Housing behind a servo motor's frame. Datum: the frame joint; z rearward, y up; angles from x.

- Frame: bore 55 H7, outside 60 mm over flats, corners relieved. Potted winding reaches z 0.6 inside Ø51.8, and over a 15 mm wide tab on top; elsewhere it fills the bore to z -2.8.
- Brake: Ø50, z 1.4 to 29.5, holds 1.8 N m, or 2.4 N m at a friction of 0.4; three M3 screws from behind on a 44.5 mm circle at 75, 195, 315°.
- Rear bearing: 26 × 8 mm from z 30.3, floating, 76 N.
- Sensor: seats at z 42, centred by a Ø25.97 spigot in the bearing's bore; three M3 at radius 20, at 15, 135, 230°.
- Cover gasket: z 33.
- On a 60 mm circle: frame bolts M3 at 60, 120, 240, 300°, heads Ø5.5 × 3 below the gasket; cover bolts M3, 7 mm deep, at 30, 150, 210, 330°.
- Two 1.6 mm brake wires leave on top under a clamp at z 0 to 5.5, M3 screws at x ±9.7, y 35.5.

IP55; 30,000 yearly.

One A380 die casting holds brake, bearing and sensor in line. Spigot, brake register and bearing seat are turned in one chucking.

The brake's room is 52.4 mm at the joint and tapers 1.5° a side. Only its last 2 mm are turned, to 50.15 mm, to centre the brake against a 3.5 mm end wall. Behind it a 32.5 mm boss leaves about 3 mm round the bearing and ends at z 42; ribs tie it to the three screw bosses.

Cored channels 5 mm wide clear the long bolts and stop at z 25. The four in line with the cover bolts only save metal, and stop at z 20. At z 25 they would leave 8 mm, too little for 7 mm of bolt, the tap's lead and a floor; the holes would run through and let water into the brake's room along the threads, against IP55. So these holes are blind: 10 mm deep, 3 mm of it for the tap's lead, with 3 mm of metal between them and the channels. The frame bolts' heads sink into 3.4 mm counterbores, under the gasket.

On top, the spigot has a 20 mm gap for the winding's tab. The brake wires run in a channel and rise through a notch, in front of a 27 mm wide lug that takes the clamp's screws. All this draws along the axis, so the die needs no slides.

CAD program (FreeCAD, mm):

```python
"""Rear bracket."""

import math
import FreeCAD as App
import Part
from FreeCAD import Vector

SQUARE = 60
TOP_FLAT_W, TOP_SLOPE = 38, 10
SIDE_FLAT_W, SIDE_SLOPE = 35, 22
RELIEF_R = 4
EDGE_R = 1
SCREW_CIRCLE = 60
FRAME_SCREW_ANGLES = (60, 120, 240, 300)
COVER_SCREW_ANGLES = (30, 150, 210, 330)
M3 = 3
M3_CLEAR = 3.4
LEAD_IN = 0.3
CORE_DRAFT = 0.6
CAST_DRAFT = 1.5
BRACKET_AT = 81
GASKET_AT = 114
CAST_FILLET = 1
FRAME_BORE = 55
SPIGOT_PLAY, SPIGOT_H = 0.03, 2.5  # in the frame's bore
SPIGOT_D = FRAME_BORE - SPIGOT_PLAY
BRACKET_L = GASKET_AT - BRACKET_AT
LUG_W, LUG_H, LUG_FROM, LUG_TO = 27, 9.5, 5.5, 13
LUG_R = 1
CLAMP_SCREW_X, CLAMP_SCREW_Y = 9.7, 35.5
BRACKET_WALL = 3.5  # end wall
ROOM_D = 52.4  # at the mouth
CHANNEL_W, CHANNEL_DEEP = 5, 25  # cored ways of the screws
COVER_CHANNEL_DEEP, COVER_TAP_DEEP = 20, 10  # 3 of metal between them keeps the cover bolts' holes blind and tight
LEAD_CHANNEL_R, LEAD_NOTCH_W = 28.2, 4.4
REGISTER_PLAY, REGISTER_H = 0.15, 2
SPIGOT_GAP_W, TAB_RELIEF = 20, 1.5  # for the potted winding's tab
HEAD_BORE_D, HEAD_BORE_DEEP = 5.7, 3.4
REAR_BEARING = (10, 26, 8)  # 6000
REAR_SEAT_PLAY = 0.01  # the outer ring floats
REAR_BOSS_D, SUPPORT_AT = 32.5, 123
SUPPORT_SCREW_R, SUPPORT_SCREW_ANGLES, SUPPORT_BOSS_D = 20, (15, 135, 230), 7  # uneven, so that it fits one way
SUPPORT_TAP_DEEP = 8
BRAKE_D = 50
BRAKE_CIRCLE = 44.5
BRAKE_MOUNT_ANGLES = (75, 195, 315)


def polar(radius, angle):
    return radius * math.cos(math.radians(angle)), radius * math.sin(math.radians(angle))


def ring_of(diameter, angles):
    return [polar(diameter / 2, angle) for angle in angles]


def slope(angle):
    return math.tan(math.radians(angle))


def line(start, end):
    return Part.LineSegment(start, end).toShape()


def arc(start, middle, end):
    return Part.Arc(start, middle, end).toShape()


def outline(corners, z, inset=0):
    """A polygon through counterclockwise corners (x, y, radius), drawn in by inset all round."""
    points = [Vector(x, y, z) for x, y, _ in corners]
    ends, arcs = [], []
    for i, (_, _, r) in enumerate(corners):
        before = (points[i] - points[i - 1]).normalize()
        after = (points[(i + 1) % len(points)] - points[i]).normalize()
        turn = before.x * after.y - before.y * after.x
        corner = points[i] + (after - before) * (inset / turn)
        if r == 0:
            ends.append((corner, corner))
            arcs.append(None)
            continue
        radius = r - inset if turn > 0 else r + inset
        half_angle = before.getAngle(after) / 2
        length = radius * math.tan(half_angle)
        start, end = corner - before * length, corner + after * length
        middle = corner + (after - before).normalize() * (radius / math.cos(half_angle) - radius)
        ends.append((start, end))
        arcs.append(arc(start, middle, end))
    edges = []
    for i, rounding in enumerate(arcs):
        if rounding:
            edges.append(rounding)
        edges.append(line(ends[i][1], ends[(i + 1) % len(ends)][0]))
    return Part.Wire(edges)


def tapered(corners, z, height, taper):
    """A drafted block that stands on the outline of corners (x, y, radius)."""
    return Part.makeLoft([outline(corners, z), outline(corners, z + height, height * slope(taper))], True, True)


def round_piece(*points):
    """A round piece, its half section through points (radius, z)."""
    corners = [Vector(r, 0, z) for r, z in points]
    face = Part.Face(Part.makePolygon(corners + corners[:1]))
    return face.revolve(Vector(0, 0, 0), Vector(0, 0, 1), 360)


def holes(diameter, centres, z, deep):
    """Cylinders from z down."""
    return [Part.makeCylinder(diameter / 2, deep, Vector(x, y, z - deep)) for x, y in centres]


def body_corners():
    """The body's section."""
    half, steep, shallow = SQUARE / 2, slope(TOP_SLOPE), slope(SIDE_SLOPE)
    top = TOP_FLAT_W / 2
    side = SIDE_FLAT_W / 2
    root = (top + steep * (half - side - half * shallow)) / (1 - steep * shallow)
    corner = [(half, side, EDGE_R), (root, side + (half - root) * shallow, RELIEF_R), (top, half, EDGE_R)]
    upper = corner + [(-x, y, r) for x, y, r in reversed(corner)]
    return upper + [(-x, -y, r) for x, y, r in upper]


def bracket_room():
    """The cored room in which the brake stands."""
    floor = BRACKET_L - BRACKET_WALL
    step = floor - REGISTER_H
    register = (BRAKE_D + REGISTER_PLAY) / 2
    return round_piece((0, -SPIGOT_H), (ROOM_D / 2 + SPIGOT_H * slope(CAST_DRAFT), -SPIGOT_H), (ROOM_D / 2 - step * slope(CAST_DRAFT), step),
                       (register + LEAD_IN, step), (register, step + LEAD_IN), (register, floor), (0, floor))


def lead_way():
    """The brake leads' channel and the notch through which they rise, in the bracket's middle plane."""
    step = BRACKET_L - BRACKET_WALL - REGISTER_H
    ramp_end = LUG_FROM + 2 * (SQUARE / 2 - LEAD_CHANNEL_R)
    points = [(BRAKE_D / 2 - 1, -SPIGOT_H), (SQUARE / 2 + 1, -SPIGOT_H), (SQUARE / 2 + 1, LUG_FROM), (SQUARE / 2, LUG_FROM),
              (LEAD_CHANNEL_R, ramp_end), (LEAD_CHANNEL_R - step * slope(CAST_DRAFT), step), (BRAKE_D / 2 - 1, step)]
    corners = [Vector(-LEAD_NOTCH_W, y, z) for y, z in points]
    return Part.Face(Part.makePolygon(corners + corners[:1])).extrude(Vector(2 * LEAD_NOTCH_W, 0, 0))


def boss_outline(z, inset=0):
    """The bearing boss, with a rib to each screw boss, drawn in by inset all round."""
    radius, rib = REAR_BOSS_D / 2 - inset, SUPPORT_BOSS_D / 2 - inset
    # centres of the fillets between boss and ribs
    reach, across = REAR_BOSS_D / 2 + 2 * CAST_FILLET, SUPPORT_BOSS_D / 2 + 2 * CAST_FILLET
    along = math.sqrt(reach ** 2 - across ** 2)
    lean = math.degrees(math.asin(across / reach))
    dx, dy = polar(2 * CAST_FILLET + inset, 135 - lean / 2)
    edges = []
    for i, angle in enumerate(SUPPORT_SCREW_ANGLES):
        following = SUPPORT_SCREW_ANGLES[i + 1] if i + 1 < len(SUPPORT_SCREW_ANGLES) else SUPPORT_SCREW_ANGLES[0] + 360
        turn = App.Rotation(Vector(0, 0, 1), angle)
        p = [turn.multVec(Vector(x, y, z)) for x, y in (
            polar(radius, -lean), (along + dx, dy - across), (along, -rib),
            (SUPPORT_SCREW_R, -rib), (SUPPORT_SCREW_R + rib, 0), (SUPPORT_SCREW_R, rib),
            (along, rib), (along + dx, across - dy), polar(radius, lean))]
        edges += [arc(p[0], p[1], p[2]), line(p[2], p[3]), arc(p[3], p[4], p[5]), line(p[5], p[6]), arc(p[6], p[7], p[8]),
                  arc(p[8], Vector(*polar(radius, (angle + following) / 2), z), Vector(*polar(radius, following - lean), z))]
    return Part.Wire(edges)


def bracket_blank():
    """The bracket's outside: body, lug and rear bosses."""
    boss_end = SUPPORT_AT - BRACKET_AT
    corners = body_corners()
    body = Part.makeLoft([outline(corners, 0, LUG_FROM * slope(CORE_DRAFT)),
                          outline(corners, LUG_FROM),
                          outline(corners, BRACKET_L, (BRACKET_L - LUG_FROM) * slope(CORE_DRAFT))], True, True)
    lug = tapered(lug_corners(SQUARE / 2 - 1), LUG_FROM, LUG_TO - LUG_FROM, CAST_DRAFT)
    lug_back = [e for e in lug.Edges if abs(e.CenterOfMass.z - LUG_TO) < 0.01 and e.CenterOfMass.y > SQUARE / 2]
    lug = lug.makeFillet(LUG_R / 2, lug_back)
    height = boss_end - BRACKET_L
    boss = Part.makeLoft([boss_outline(BRACKET_L), boss_outline(boss_end, height * slope(CAST_DRAFT))], True, True)
    blank = body.fuse(lug).fuse(boss).removeSplitter()
    boss_foot = [e for e in blank.Edges if abs(e.CenterOfMass.z - BRACKET_L) < 0.01
                 and math.hypot(e.CenterOfMass.x, e.CenterOfMass.y) < SUPPORT_SCREW_R + SUPPORT_BOSS_D]
    return blank.makeFillet(CAST_FILLET, boss_foot)


def slot(start, end, radius, z):
    """A slot between the centres of its round ends."""
    start, end = Vector(*start, z), Vector(*end, z)
    along = (end - start).normalize() * radius
    aside = Vector(-along.y, along.x, 0)
    return Part.Wire([line(start - aside, end - aside), arc(end - aside, end + along, end + aside),
                      line(end + aside, start + aside), arc(start + aside, start - along, start - aside)])


def bracket_ways():
    """What the core clears beside the brake's room: the bolts' channels, the gap in the spigot and the brake leads' way."""
    half = LEAD_NOTCH_W / 2 + SPIGOT_H * slope(CAST_DRAFT)
    length = 3 * SQUARE / 2
    notch = tapered([(-half, -length, 0), (half, -length, 0), (half, length, 0), (-half, length, 0)],
                    -SPIGOT_H, SPIGOT_H + BRACKET_L, CAST_DRAFT)
    ways = [notch.common(lead_way())]
    for angles, deep in ((FRAME_SCREW_ANGLES, CHANNEL_DEEP), (COVER_SCREW_ANGLES, COVER_CHANNEL_DEEP)):
        for angle in angles:
            start, end = polar(SCREW_CIRCLE / 2 - 2 * CHANNEL_W, angle), polar(SCREW_CIRCLE / 2, angle)
            ways.append(Part.makeLoft([slot(start, end, CHANNEL_W / 2, -SPIGOT_H),
                                       slot(start, end, CHANNEL_W / 2 - (SPIGOT_H + deep) * slope(CAST_DRAFT), deep)], True, True))
    half, top, height = SPIGOT_GAP_W / 2, SPIGOT_D / 2 + 1, SPIGOT_H + TAB_RELIEF
    gap = tapered([(-half, 0, 0), (half, 0, 0), (half, top, 0), (-half, top, 0)], -SPIGOT_H, height, 2 * CAST_DRAFT)
    radius = FRAME_BORE / 2 + 2 * LEAD_IN
    ways.append(gap.common(Part.makeCone(radius, radius - height * slope(2 * CAST_DRAFT), height, Vector(0, 0, -SPIGOT_H))))
    return ways


def lug_corners(foot):
    top = SQUARE / 2 + LUG_H
    return [(-LUG_W / 2, foot, 0), (LUG_W / 2, foot, 0), (LUG_W / 2, top, LUG_R), (-LUG_W / 2, top, LUG_R)]


def clamp_screws():
    return [(side * CLAMP_SCREW_X, CLAMP_SCREW_Y) for side in (-1, 1)]


boss_end = SUPPORT_AT - BRACKET_AT
seat = (REAR_BEARING[1] + REAR_SEAT_PLAY) / 2
floor = BRACKET_L - BRACKET_WALL
spigot = round_piece((0, 0), (SPIGOT_D / 2, 0), (SPIGOT_D / 2, LEAD_IN - SPIGOT_H), (SPIGOT_D / 2 - LEAD_IN, -SPIGOT_H), (0, -SPIGOT_H))
bracket = bracket_blank().fuse(spigot).removeSplitter()
bracket = bracket.cut(bracket_room())
for way in bracket_ways():
    bracket = bracket.cut(way)
bracket = bracket.cut(round_piece((0, floor), (seat, floor), (seat, boss_end - LEAD_IN), (seat + LEAD_IN, boss_end), (0, boss_end)))

frame_screws = ring_of(SCREW_CIRCLE, FRAME_SCREW_ANGLES)
drilled = holes(M3_CLEAR, frame_screws, BRACKET_L, BRACKET_L - CHANNEL_DEEP)
drilled += holes(HEAD_BORE_D, frame_screws, BRACKET_L, HEAD_BORE_DEEP)
drilled += holes(M3, ring_of(SCREW_CIRCLE, COVER_SCREW_ANGLES), BRACKET_L, COVER_TAP_DEEP)
drilled += holes(M3_CLEAR, ring_of(BRAKE_CIRCLE, BRAKE_MOUNT_ANGLES), BRACKET_L, BRACKET_WALL)
drilled += holes(M3, ring_of(2 * SUPPORT_SCREW_R, SUPPORT_SCREW_ANGLES), boss_end, SUPPORT_TAP_DEEP)
drilled += holes(M3, clamp_screws(), LUG_TO, LUG_TO - LUG_FROM)
for hole in drilled:
    bracket = bracket.cut(hole)

result = bracket.removeSplitter()
Part.show(result)
```
